Motor drivers for a mower sit in a square box on its shell, in rain, dust and clippings, and the joint under the lid must be sealed. The box measures 290 by 290 mm; its seat is a flat frame that runs 24 mm inward from the outer edge. Six nuts hold the lid at x = 0 and ±100, y = ±131 mm from the centre. Their heads are 9 mm across and stand 2 mm above the seat, and the lid is screwed down hard on them. The lid comes off for service and must seal again afterwards. 150 a year.

The nut heads fix the closed gap at 2 mm, however hard the screws are turned. A 3 mm sheet of EPDM sponge is then squeezed by a third, enough to follow a welded seat without pushing the lid up between screws.

The frame is 282 mm square outside and 242 inside, so it is 20 mm wide and stays 4 mm back from the box's outer edge. The 9.5 mm holes clear the nut heads and leave 5 mm of foam on each side of them, which keeps an unbroken seal both inside and outside the screws.

A steel-rule die cuts outline, opening and holes in one stroke. One closed ring has no joint at the corners to leak. Glued to the lid, it comes away with it at service.

The model, in FreeCAD:

```python
"""Driver gasket."""

import FreeCAD as App
import Part
from FreeCAD import Vector

RIM = 24
GASKET_T = 3
GASKET_W = 20
GASKET_HOLE = 9.5
DRIVER_BOX = (290, 290, 92)
SIDES = (1, -1)


def holes(d, points, depth):
    return [Part.makeCylinder(d / 2, depth, Vector(x, y, 0)) for x, y in points]


def pad(w, h, r, depth):
    """Rectangle with corners of radius r."""
    box = Part.makeBox(w, h, depth, Vector(-w / 2, -h / 2, 0))
    corners = [e for e in box.Edges if e.BoundBox.ZLength > depth / 2]
    return box.makeFillet(r, corners)


def lid_screws(box):
    return [(k * (box[0] / 2 - 45), side * (box[1] / 2 - RIM + GASKET_W / 2)) for side in SIDES for k in (-1, 0, 1)]


def gasket_outlines(box):
    """Outside and inside: width, depth and corner radius."""
    return [(box[0] - less, box[1] - less, radius) for less, radius in ((2 * (RIM - GASKET_W), 3), (2 * RIM, 6))]


def gasket(box):
    outside, inside = gasket_outlines(box)
    ring = pad(*outside, GASKET_T).cut(pad(*inside, GASKET_T))
    return ring.cut(holes(GASKET_HOLE, lid_screws(box), GASKET_T))


result = gasket(DRIVER_BOX)
Part.show(result)
```
